Four rails run from side to side in a 2,000 A switchgear cabinet and carry its busbar insulators and changeover switch. From the cabinet's middle, the side rails' faces lie at ±443.5 mm in a welded frame that can't be machined, and each end of a cross rail is welded to a plate 5 mm thick; M10 bolts run front to back at mid-height in sleeves 18 mm across and 40 mm long, at −95, 31, 157 and 283 mm for insulators and, on two rails, −198, 94 and 346 mm for the switch, while six cable saddles sit on top of the front rail, at 114 mm pitch from −198 mm, each with an M4 screw 9.5 mm behind the centreline. A short circuit pushes an insulator's head, 50 mm off the rail, along it with 4,400 N; 1,200 rails are needed a year.

Bolts through a hollow rail would crush it, so the rail is made round its sleeves: S235 tube, 40 mm deep like the sleeves, 60 mm high and 2.5 mm thick. Seven holes of 18 mm go through both walls, and sleeves are welded in where bolts run.

Between the side rails are 887 mm. Less two end plates and 1.5 mm, the tube is 875.5 mm long. The 1.5 mm is left for shims, because a welded frame scatters and a rail of full length might not go in.

In a short circuit the lever to the tube's centre is 50 + 20 = 70 mm, so the moment is 308 N m. Across a pair of sleeve holes about 4,300 mm³ remain, which gives 72 MPa; the push along the tube adds 4,400 / 370 = 12 MPa.

Six M4 threads are tapped in the top wall. Every tube gets all the holes, so one shape serves all four places. It is zinc plated after welding. On the two rails that carry the switch, sleeves fill all seven holes and plates close both ends; with the six M4 holes alone, acid from the baths would get in and couldn't be rinsed out. So every tube has two drain holes of 10 mm in its bottom wall, one 15 mm from each end. Hung with that wall down, it empties through them while air comes in through the M4 holes. Each takes 25 mm² from the tube's section, where a pair of sleeve holes takes 90, so the stresses above stand.

The part in build123d (millimetres):

```python
"""Cross rail."""

from build123d import *

CUT = Mode.SUBTRACT
SHEET = 1.5
FRAME_X = 490
PROFILE = 45
SIDE_RAIL_X = FRAME_X - PROFILE - SHEET  # the face that things are bolted to
CROSS_RAIL = (40, 60)
CROSS_RAIL_WALL = 2.5
END_PLATE = (130, 70, 5)
RAIL_SLEEVE = 18  # keeps a bolt from crushing the tube
RAIL_DRAIN = (10, 15)  # lets the plating baths out: diameter, and distance from the tube's ends
SHIM = 1.5  # what spans the welded frame is so much short of it; the fitter takes up the gap with shims of 0.5 to 3
SWITCH_X = -198
POLES = 4
POLE_PITCH = 126
MECHANISM_WIDTH = 80
POLE_X = [SWITCH_X + MECHANISM_WIDTH / 2 + POLE_PITCH * (k + 0.5) for k in range(POLES)]
BASE_BOLT_X = (-198, 94, 346)
RAIL_TIE_PITCH = 114
SADDLE_X, SADDLE_SCREW_Y = [SWITCH_X + k * RAIL_TIE_PITCH for k in range(POLES + 2)], 9.5  # on the front cross rail
SADDLE_SCREWS = [(x, SADDLE_SCREW_Y) for x in SADDLE_X]


def span(size, middle=0):
    return middle - size / 2, middle + size / 2


def rounds(diameter, z, places=((0, 0),), mode=Mode.ADD, plane=Plane.XY):
    """Cylinders square to a plane, between two heights."""
    with Locations(*[plane.location * Pos(x, y, sum(z) / 2) for x, y in places]):
        Cylinder(diameter / 2, abs(z[1] - z[0]), mode=mode)


def holes(diameter, z, places=((0, 0),), plane=Plane.XY):
    rounds(diameter, z, places, CUT, plane)


def pad(size, z, places=((0, 0),), radius=0, taper=0, mode=Mode.ADD, plane=Plane.XY):
    """Rectangular pads or pockets, drawn at the first height and tapering toward the second."""
    with BuildSketch(plane.offset(z[0])) as outline:
        with Locations(*places):
            RectangleRounded(*size, radius) if radius else Rectangle(*size)
    extrude(outline.sketch, z[1] - z[0], taper=taper, mode=mode)


length = END_PLATE[2] - SIDE_RAIL_X, SIDE_RAIL_X - SHIM - END_PLATE[2]
with BuildPart() as rail:
    pad(CROSS_RAIL, length, radius=2 * CROSS_RAIL_WALL, plane=Plane.YZ)
    pad([s - 2 * CROSS_RAIL_WALL for s in CROSS_RAIL], length, radius=CROSS_RAIL_WALL, mode=CUT, plane=Plane.YZ)
    holes(RAIL_SLEEVE, span(CROSS_RAIL[0]), [(x, 0) for x in (*POLE_X, *BASE_BOLT_X)], Plane.XZ)
    holes(4, (0, CROSS_RAIL[1]), SADDLE_SCREWS)
    holes(RAIL_DRAIN[0], (-CROSS_RAIL[1], 0), [(length[0] + RAIL_DRAIN[1], 0), (length[1] - RAIL_DRAIN[1], 0)])

result = rail.part
```
